Joining an upright steel web to the aluminium plate of a tilting frame, this part passes on up to 240 N m about the tilt axis. Distances are taken behind the frame's centre: the web is 31.8 mm thick, stands from 177 to 278 mm, and has M8 threads in its base at 192 and 262 mm and two pressed 6 mm dowels at 211 and 243 mm that reach on into the plate. The plate takes M8 screws at 187 mm (±38 mm) and 267 mm (±30 mm), whose heads lie in its underside. Ten are needed a year.

The web is too narrow to be screwed to the aluminium at a useful width, so a plate spreads its load to four screws outside it. Over their 80 mm spacing, 240 N m becomes 3 kN a pair, or 1.5 kN on each M8.

I cut it by laser from 9.5 mm S235. The outline is 82 mm wide at the rear and 96 mm at the front, following the screws.

The two web screws enter from below and are countersunk, because that face lies on the aluminium. The rear dowel passes through a close hole. The front one has a slot 7 mm long and 6.04 mm wide, which allows 0.5 mm of error either way in the dowels' spacing but still fixes the angle. All holes are machined in one set-up, then the part is tumbled and blackened.

CAD program (CadQuery, mm):

```python
"""Bracket foot."""

import cadquery as cq

CLEAR = {3: 3.4, 4: 4.5, 5: 5.5, 6: 6.6, 8: 9, 10: 11}
SINK = 2.24  # head of an ISO 10642 screw, in diameters
PLAY = 0.04  # added to the slot's width, so that the dowel slips in
DOWEL_D = 6
THICK_PLATE = 9.53
FOOT_X, FOOT_W = (-281, -177), (82, 96)
FOOT_BOLTS = [(x, side * y) for x, y in ((-267, 30), (-187, 38)) for side in (-1, 1)]
WEB_SCREWS_X = (-262, -192)
WEB_DOWELS_X = (-243, -211)
DOWEL_SLOT = (7, DOWEL_D + PLAY)  # in the foot and the aluminium plate: the rear dowel locates them, and the front one only clocks them
WEB_HOLE_XY, WEB_SLOT_XY = ((x, 0) for x in WEB_DOWELS_X)

foot = (
    cq.Workplane("XY")
    .polyline([
        (FOOT_X[0], -FOOT_W[0] / 2),
        (FOOT_X[1], -FOOT_W[1] / 2),
        (FOOT_X[1], FOOT_W[1] / 2),
        (FOOT_X[0], FOOT_W[0] / 2),
    ])
    .close()
    .extrude(THICK_PLATE)
    .edges("|Z")
    .fillet(6)
)
foot = (
    foot.faces(">Z")
    .workplane(origin=(0, 0, 0))
    .pushPoints(FOOT_BOLTS)
    .hole(CLEAR[8])
    .pushPoints([WEB_HOLE_XY])
    .hole(DOWEL_D)
    .pushPoints([WEB_SLOT_XY])
    .slot2D(*DOWEL_SLOT)
    .cutThruAll()
)
foot = (
    foot.faces("<Z")
    .workplane(origin=(0, 0, 0))
    .pushPoints([(x, 0) for x in WEB_SCREWS_X])
    .cskHole(CLEAR[8], SINK * 8, 90)
)

result = foot
```
